Between a mirror's stem and its head sits a visible black collar, which is also the socket of the swivel. Datum: the stem's end face, z toward the head.

Below it is coated steel bar of 11.1 mm, straight for 16 mm. Above it stands a steel flange, 10.6 mm across and 4.5 mm high, with a straight knurl 0.2 mm proud; then an 8 mm shank. The head's chrome-plated ball has a radius of 15 mm and its centre at z 22.2. A spring pulls it onto you with 310 N, and the flange takes that force.

The ball turns freely and tilts 12 degrees. Its hole then reaches 45 degrees from the axis and must stay covered. You must hold at least 1 N m against turning, at a friction coefficient of 0.2, without any play on the stem. Rain and sun; 20,000 a year.

Friction grows with radius, so the ball should bear near the socket's edge. The middle is relieved by 1 mm, and the load falls mainly on the outer wall, about 12 mm from the axis: 310 / cos 53° x 0.2 x 12 mm = 1.2 N m. This ring starts beyond 48 degrees, so the hole stays covered.

The collar is a cone, 15.5 to 27 mm across and 28.5 mm long, injection moulded in PA6. Pockets from the socket side leave a 1.8 mm outer wall, a sleeve round the flange and four 1.4 mm ribs. Below them the wall still thickens to 4.3 mm, for a deeper pocket would be less than 1 mm wide. This band can sink on the visible side: a gate at the foot, close to it, feeds it through a 1.9 mm wall, which freezes first however long you hold the pressure. So give the outside a fine grain, which hides a shallow sink, and look for it on the first shots.

Its seat is 0.09 mm smaller than the flange, and the knurl bites in. The floor is about 2.4 mm thick at its thinnest, round the shank, and rests on the flange. The 14 mm bore over the bar needs draft to leave the mould, so eight crush ribs, rising 0.12 mm inward, take up the taper and grip along the length.

CAD program (FreeCAD, mm):

```python
"""Collar, its foot at z = 0 and the stem's end face at z = 14."""

import math

import FreeCAD as App
import Part
from FreeCAD import Vector

ROD_D = 11.112  # 7/16 in cold-drawn bar
KNURL_D = 10.6
KNURL_L = 4.5
STUD_D = 8
COLLAR_FOOT_D, COLLAR_TOP_D, COLLAR_L, COLLAR_EDGE = 15.5, 27, 28.5, 0.3
COLLAR_SEAT, SEAT_LEAD = 14, 1.5  # depth of the stem's end in it, and lead-in for the knurl
COLLAR_GRIP = 0.09  # interference on the flange, to which the knurl adds
CRUSH_RIBS, CRUSH_R, CRUSH_LEAD, BORE_TAPER = 8, 0.6, 2, 0.15  # ribs in its drafted bore grip the stem
CRUSH = 0.12  # by which a rib rises toward its inner end; the stem's coat crushes it 0.07 more all along
COLLAR_PLAY = 0.2  # between the ribs, over the stem's end and round the stud's shank; its floor seats on the flange
COLLAR_WALL, SLEEVE_D, POCKET_Z = 1.8, 14.2, 11  # cored from the socket
RIBS, RIB_T = 4, 1.4
RELIEF_R, RELIEF_DEPTH = 13, 1  # the socket's middle is relieved, so that the ball bears on its outer ring
BALL_R, BALL_RISE = 15, 7.7  # its centre lies so far above the collar

ORIGIN, Z = Vector(0, 0, 0), Vector(0, 0, 1)

foot, top, bore, seat = COLLAR_FOOT_D / 2, COLLAR_TOP_D / 2, (ROD_D + COLLAR_PLAY) / 2, (KNURL_D - COLLAR_GRIP) / 2
slope = (top - foot) / COLLAR_L

collar = Part.makeCone(foot, top, COLLAR_L)
collar = collar.makeFillet(2 * COLLAR_EDGE, [min(collar.Edges, key=lambda e: e.CenterOfMass.z)])
collar = collar.makeFillet(COLLAR_EDGE, [max(collar.Edges, key=lambda e: e.CenterOfMass.z)])

pocket_l = COLLAR_L - POCKET_Z
pocket = Part.makeCone(
    foot + slope * POCKET_Z - COLLAR_WALL, top - COLLAR_WALL, pocket_l, Vector(0, 0, POCKET_Z)
).cut(Part.makeCone(SLEEVE_D / 2, SLEEVE_D / 2 - 0.3, pocket_l, Vector(0, 0, POCKET_Z)))
pocket = pocket.makeFillet(0.5, [e for e in pocket.Edges if e.CenterOfMass.z < POCKET_Z + 0.01])
# turned so that its seam lies within a rib
collar = collar.cut(pocket.rotated(ORIGIN, Z, 180 / RIBS))

# each web runs right across and makes two opposite ribs
web_foot = RIB_T / 2
web_top = web_foot - pocket_l * math.tan(math.radians(0.6))
web = Part.Face(Part.makePolygon([
    Vector(-top, -web_foot, POCKET_Z),
    Vector(-top, web_foot, POCKET_Z),
    Vector(-top, web_top, COLLAR_L),
    Vector(-top, -web_top, COLLAR_L),
    Vector(-top, -web_foot, POCKET_Z),
])).extrude(Vector(2 * top, 0, 0))
web = web.common(Part.makeCone(foot - COLLAR_WALL / 2, top - COLLAR_WALL / 2, COLLAR_L))
for i in range(RIBS // 2):
    collar = collar.fuse(web.rotated(ORIGIN, Z, (i + 0.5) * 360 / RIBS))

ball_z = COLLAR_L + BALL_RISE
collar = collar.cut(Part.makeSphere(BALL_R, Vector(0, 0, ball_z)))
collar = collar.cut(Part.makeSphere(RELIEF_R, Vector(0, 0, ball_z - BALL_R - RELIEF_DEPTH + RELIEF_R)))
collar = collar.cut(Part.makeCone(bore + BORE_TAPER, bore, COLLAR_SEAT + COLLAR_PLAY))

crush_rib = Part.makeCone(CRUSH_R / 3, CRUSH_R, CRUSH_LEAD).fuse(
    Part.makeCone(CRUSH_R, CRUSH_R + CRUSH, COLLAR_SEAT + COLLAR_PLAY - CRUSH_LEAD, Vector(0, 0, CRUSH_LEAD))
)
crush_rib = crush_rib.translated(Vector(ROD_D / 2 + CRUSH_R, 0, 0))
collar = collar.multiFuse([crush_rib.rotated(ORIGIN, Z, i * 360 / CRUSH_RIBS) for i in range(CRUSH_RIBS)])
collar = collar.removeSplitter()

# turned so that its seam lies between two crush ribs
knurl_lead = Part.makeCone(seat + COLLAR_PLAY, seat, SEAT_LEAD, Vector(0, 0, COLLAR_SEAT))
knurl_lead = knurl_lead.rotated(ORIGIN, Z, 180 / CRUSH_RIBS)
knurl_seat = Part.makeCylinder(seat, KNURL_L - SEAT_LEAD, Vector(0, 0, COLLAR_SEAT + SEAT_LEAD))
stud_hole = Part.makeCylinder((STUD_D + COLLAR_PLAY) / 2, COLLAR_L)

result = collar.cut(knurl_lead).cut(knurl_seat).cut(stud_hole).removeSplitter()
Part.show(result)
```
